- This pinion takes a servo motor's torque to the first wheel of a robot's base drive.
- Distances count from the motor's mounting face along its shaft.
- Shaft: 19 mm, shoulder at 6 mm, end at 45 mm, with an M6 thread in the end. A 6 mm key with round ends lies from 9 to 31 mm.
- Wheel: 84 straight teeth, module 1.5, 20° pressure angle, from 39 to 50 mm; its axis is 81.75 mm away.
- The pinion enters with the motor, through a blind cast hole that narrows from 48 to 45 mm and ends at 58 mm.
- Torque: 8 N m steady, 23 N m peak, both ways. Speed: up to 4,150 rpm, in grease.
- Play in the mesh: 0.06 mm, half of it from this gear. Teeth can't be ground after hardening.
- Yearly need: 800.

The centre distance leaves 25 teeth, with a 40.5 mm tip circle that clears even the hole's narrow end by over 2 mm all round.

At peak the tooth force is 23 / 0.01875 = 1,230 N. On the wheel's 11 mm width that bends the teeth at about 220 MPa, which induction-hardened 42CrMo4 bears. The pinion's teeth are 15 mm wide, 2 mm more than the wheel's at each end, so small axial errors don't narrow the contact.

The blank is turned, broached and hobbed. Its hub is 30 mm across, under the 33.75 mm root circle, so the hob runs out freely. After hardening only the bore is ground.

The bore is 39.5 mm long and ends 0.5 mm beyond the shaft. A washer in the 23 mm counterbore therefore presses on the gear, and the end screw draws it against the shoulder. The keyway runs right through for the broach.

The model, in CadQuery:

```python
"""J1 drive gear."""

import math
import cadquery as cq


def polar(r, angle):
    return (r * math.cos(math.radians(angle)), r * math.sin(math.radians(angle)))


def keyway_top(bore, width):
    """DIN 6885: from the axis to the roof of the hub's keyway."""
    return bore / 2 + {3: 1.4, 6: 2.8}[width]


PRESSURE_ANGLE, BACKLASH = math.radians(20), 0.06  # the play of a mesh; half of it comes off each gear


def pitch_radius(module, count):
    return module * count / 2


def half_tooth(module, count, r):
    """The angle from a tooth's middle to its involute flank at radius r, in degrees."""
    angle = PRESSURE_ANGLE
    slope = math.acos(min(1, pitch_radius(module, count) * math.cos(angle) / r))
    return math.degrees((math.pi - BACKLASH / module) / (2 * count) + math.tan(angle) - angle - math.tan(slope) + slope)


def tip_diameter(module, count):
    return round(2 * (pitch_radius(module, count) + module), 2)


def toothed_rim(module, count, start, end):
    """The toothed length of a gear as a solid disc; one tooth stands on +x."""
    pitch = pitch_radius(module, count)
    root, tip = pitch - 1.25 * module, pitch + 1.1 * module
    foot = max(root, pitch * math.cos(PRESSURE_ANGLE))
    middle = 0.6 * foot + 0.4 * tip

    def point(r, hand, tooth):
        return polar(r, 360 * tooth / count + hand * half_tooth(module, count, r))

    profile = cq.Workplane("XY", origin=(0, 0, start)).moveTo(*point(root, -1, 0))
    for k in range(count):
        if k:
            profile = profile.lineTo(*point(root, -1, k))
        profile = (
            profile.lineTo(*point(foot, -1, k))
            .threePointArc(point(middle, -1, k), point(tip, -1, k))
            .lineTo(*point(tip, 1, k))
            .threePointArc(point(middle, 1, k), point(foot, 1, k))
            .lineTo(*point(root, 1, k))
        )
    blank = cq.Workplane("XY", origin=(0, 0, start)).circle(tip_diameter(module, count) / 2).extrude(end - start)
    return profile.close().extrude(end - start).intersect(blank)


SHAFT, REACH = 19, 45  # the motor's shaft
KEY = {19: 6, 10: 3}  # DIN 6885 key width for each shaft
SHOULDER = {19: 6, 10: 3}  # from the motor's face to the shaft's shoulder


def motor_pinion(shaft, reach, module, count, teeth_start, end, hub):
    """A pinion keyed on a motor's shaft and drawn against its shoulder by a screw and washer; z is measured from the motor's face."""
    start, seat = SHOULDER[shaft], reach + 0.5
    keyway = cq.Workplane("XY", origin=(0, 0, start)).box(
        keyway_top(shaft, KEY[shaft]), KEY[shaft], end - start, centered=(False, True, False)
    )
    return (
        cq.Workplane("XY", origin=(0, 0, start))
        .circle(hub / 2)
        .extrude(teeth_start - start)
        .union(toothed_rim(module, count, teeth_start, end))
        .faces(">Z")
        .workplane(origin=(0, 0, end))
        .cboreHole(shaft, 23, end - seat)
        .faces("<Z")
        .edges()
        .chamfer(0.5)
        .cut(keyway)
    )


result = motor_pinion(SHAFT, REACH, 1.5, 25, 37, 52, 30)
```
